A fixed camera looks out of a pressure hull through a flat glass. This part carries the glass and closes the hull round it. Distances run outward from the hull's machined seat, in mm.
- Hull: an M33 × 1 thread, 12 deep, opens in the middle of the seat. The seat lies 3 deep in a recess of 45 diameter, and has an O-ring of 37 bore and 1.5 cord in a groove of its own.
- Glass: 38 diameter, 5 thick, its back at 3.5.
- A bezel with an M44 × 1 internal thread from 3.6 to 6.9 presses on the glass's front, at 8.5. It may touch nothing but the glass.
- The lens, 17 diameter, reaches to 2.9.
- 1.5 MPa of sea water outside.
- Fitted at a bench with hand tools.

Two threads and two sealing faces must be true to each other, which points to turning. I take 6061-T6 bar and hard-anodise it against the sea.

An M33 spigot, 8 mm long, screws into the hull until the flange meets the seat and covers the hull's O-ring. The flange's outside carries the M44 thread for the bezel. It ends at 7.9, which is 0.6 mm short of the glass's front, so the bezel always stops on the glass.

The glass lies in a 38.2 mm pocket on a floor at 3.5. A groove there, 30 mm inside and 1.15 mm deep, squeezes a 1.5 mm ring by 23%. The bore is 26 mm, which clears the lens and leaves a 2 mm land inside the ring. Water presses the glass onto it with at most 1.4 kN, some 8 MPa.

The flange is threaded all along its side, so a wrench there would spoil it. Slots 3 mm wide across the rim take a face key instead.

CAD program (FreeCAD, mm):

```python
"""Camera barrel."""

import FreeCAD as App
import Part
from FreeCAD import Vector

NOSE_THREAD = 33
WINDOW_D = 38
BARREL_THREAD = 44
BARREL_BORE = 26
GROOVE_W = 2
GROOVE_DEPTH = 1.15
WINDOW_SEAL = 30


def outline(points):
    """A polygon."""
    corners = [Vector(x, 0, z) for x, z in points]
    return Part.Face(Part.makePolygon(corners + corners[:1]))


def face_groove(bore):
    """The groove for an O-ring of that bore that seals against pressure from outside, from z = 0 downward."""
    base = Vector(0, 0, -GROOVE_DEPTH)
    groove = Part.makeCylinder(bore / 2 + GROOVE_W, GROOVE_DEPTH, base)
    return groove.cut(Part.makeCylinder(bore / 2, GROOVE_DEPTH, base))


RELIEF = 1.6
KEY_SLOT_W, KEY_SLOT_DEPTH = 3, 1.5  # across the rim, for a face key
WINDOW_Z, BARREL_L, BARREL_SPIGOT = 3.5, 7.9, 8  # from the hull's seat
BARREL = [(NOSE_THREAD / 2 - 0.6, -BARREL_SPIGOT), (NOSE_THREAD / 2, -BARREL_SPIGOT + 0.6), (NOSE_THREAD / 2, -RELIEF), (NOSE_THREAD / 2 - 0.7, -RELIEF), (NOSE_THREAD / 2 - 0.7, 0),
          (BARREL_THREAD / 2 - 0.3, 0), (BARREL_THREAD / 2, 0.3), (BARREL_THREAD / 2, BARREL_L - 0.6), (BARREL_THREAD / 2 - 0.6, BARREL_L)]
BARREL_INSIDE = [(WINDOW_D / 2 + 0.4, BARREL_L), (WINDOW_D / 2 + 0.1, BARREL_L - 0.3), (WINDOW_D / 2 + 0.1, WINDOW_Z), (BARREL_BORE / 2, WINDOW_Z), (BARREL_BORE / 2, -BARREL_SPIGOT)]

barrel = outline(BARREL + BARREL_INSIDE).revolve(Vector(0, 0, 0), Vector(0, 0, 1), 360)
barrel = barrel.cut(face_groove(WINDOW_SEAL).translated(Vector(0, 0, WINDOW_Z)))
key_slot = Part.makeBox(KEY_SLOT_W, 2 * BARREL_THREAD, KEY_SLOT_DEPTH,
                        Vector(-KEY_SLOT_W / 2, -BARREL_THREAD, BARREL_L - KEY_SLOT_DEPTH))
barrel = barrel.cut(key_slot)

result = barrel
Part.show(result)
```
